Needed: a guard for the outer side of an underwater crawler's track module, to keep stones and weed out of the space between the upper and lower track runs. Water and silt that get in must be able to leave.

Coordinates are y aft and z above the ground. The guard bolts to eight M6 threads whose seats lie in one plane:

- z 181, at y -130, 70 and 270
- z 72, at y -325, -120, 60, 235 and 368

Keep clear of the upper run's teeth, which hang down to z 213, and of the sprocket, 104 mm in radius about y 490, z 114. At the front the idlers come back as far as y -435. Road-wheel bolts and washers reach up to z 50 and must stay accessible with the guard fitted.

It takes knocks but no working load. It serves in sea water, bolted metal to metal to a stainless frame that carries zinc anodes; 80 a year.

All eight seats share a plane, so a flat sheet does the job without a bend. I laser-cut it from 3 mm stainless 304 and passivate it. In sea water passivating alone would not keep 304 from pitting in the crevices at the screws and seats; the frame's zinc anodes protect it there, so the seats must stay bare metal and the zinc must be renewed before it is used up. The same flat piece fits the left and the right track.

It measures 766 × 133 mm. The top edge at z 195 stays 18 mm below the track's teeth. The rear edge at y 378 leaves 8 mm to the sprocket. The lower edge at z 62 stands 12 mm above the road-wheel washers, so the wheel bolts can be reached with the guard in place.

Slanted slots, 7 and 8 mm wide, let water and silt out; between them are diamond and chevron openings. The laser cuts them in the same pass as the outline. The screw holes are 6.6 mm, with one more at the upper front, which has no thread behind it and stays empty. Corners have a 7 mm radius.

CAD program (FreeCAD, mm):

```python
"""The guard, drawn flat: x here is the brief's y (aft), y is its z (height above the ground), and z is the sheet's thickness."""

import FreeCAD as App
import Part
from FreeCAD import Vector

SKIRT_T, SKIRT_TOP, SKIRT_EDGE, SKIRT_NOSE, SKIRT_CHIN, SKIRT_REAR = 3, 195, 62, -392, -334, 378
SKIRT_UPPER = [(y, 181) for y in (-130, 70, 270)]
SKIRT_LOWER = [(y, 72) for y in (-325, -120, 60, 235, 368)]
BAND_Y, BAND_Z, BAND_PITCH, BAND_SLOT = -195, 140, 175, 7
CLEAR = {3: 3.4, 4: 4.5, 5: 5.5, 6: 6.6, 8: 9, 10: 11}  # clearance holes, ISO 273


def prism(wire, x=0, y=0, rotation=0):
    wire.rotate(Vector(0, 0, 0), Vector(0, 0, 1), rotation)
    wire.translate(Vector(x, y, 0))
    return Part.Face(wire).extrude(Vector(0, 0, SKIRT_T))


def polygon(points, x=0, y=0, rotation=0):
    corners = [Vector(px, py, 0) for px, py in points]
    return prism(Part.makePolygon(corners + corners[:1]), x, y, rotation)


def slot(length, width, x, y, rotation):
    r = width / 2
    h = length / 2 - r
    wire = Part.Wire([
        Part.LineSegment(Vector(-h, -r, 0), Vector(h, -r, 0)).toShape(),
        Part.Arc(Vector(h, -r, 0), Vector(h + r, 0, 0), Vector(h, r, 0)).toShape(),
        Part.LineSegment(Vector(h, r, 0), Vector(-h, r, 0)).toShape(),
        Part.Arc(Vector(-h, r, 0), Vector(-h - r, 0, 0), Vector(-h, -r, 0)).toShape(),
    ])
    return prism(wire, x, y, rotation)


skirt = polygon([(SKIRT_CHIN, SKIRT_EDGE), (SKIRT_REAR, SKIRT_EDGE), (SKIRT_REAR, SKIRT_TOP), (SKIRT_NOSE, SKIRT_TOP)])
skirt = skirt.makeFillet(7, [e for e in skirt.Edges if e.BoundBox.ZLength > SKIRT_T / 2])

cuts = [slot(64, 8, -317 + 27 * k, 129, 114) for k in range(3)]
for k in range(4):
    x = BAND_Y + k * BAND_PITCH
    cuts.append(slot(72, BAND_SLOT, x, BAND_Z, 40))
    for dx, dy in ((-14, 20), (14, -20)):
        cuts.append(slot(32, BAND_SLOT, x + dx, BAND_Z + dy, 40))
for k in range(3):
    x = BAND_Y + (k + 0.5) * BAND_PITCH
    cuts.append(polygon([(13, 0), (0, 10), (-13, 0), (0, -10)], x, BAND_Z))
    for turn in (0, 180):
        cuts.append(polygon([(48, 0), (12, 28), (8, 22), (36, 0), (8, -22), (12, -28)], x, BAND_Z, turn))
for x, y in [*SKIRT_UPPER, *SKIRT_LOWER, (-357, 177)]:
    cuts.append(Part.makeCylinder(CLEAR[6] / 2, SKIRT_T, Vector(x, y, 0)))

result = skirt.cut(cuts)
Part.show(result)
```
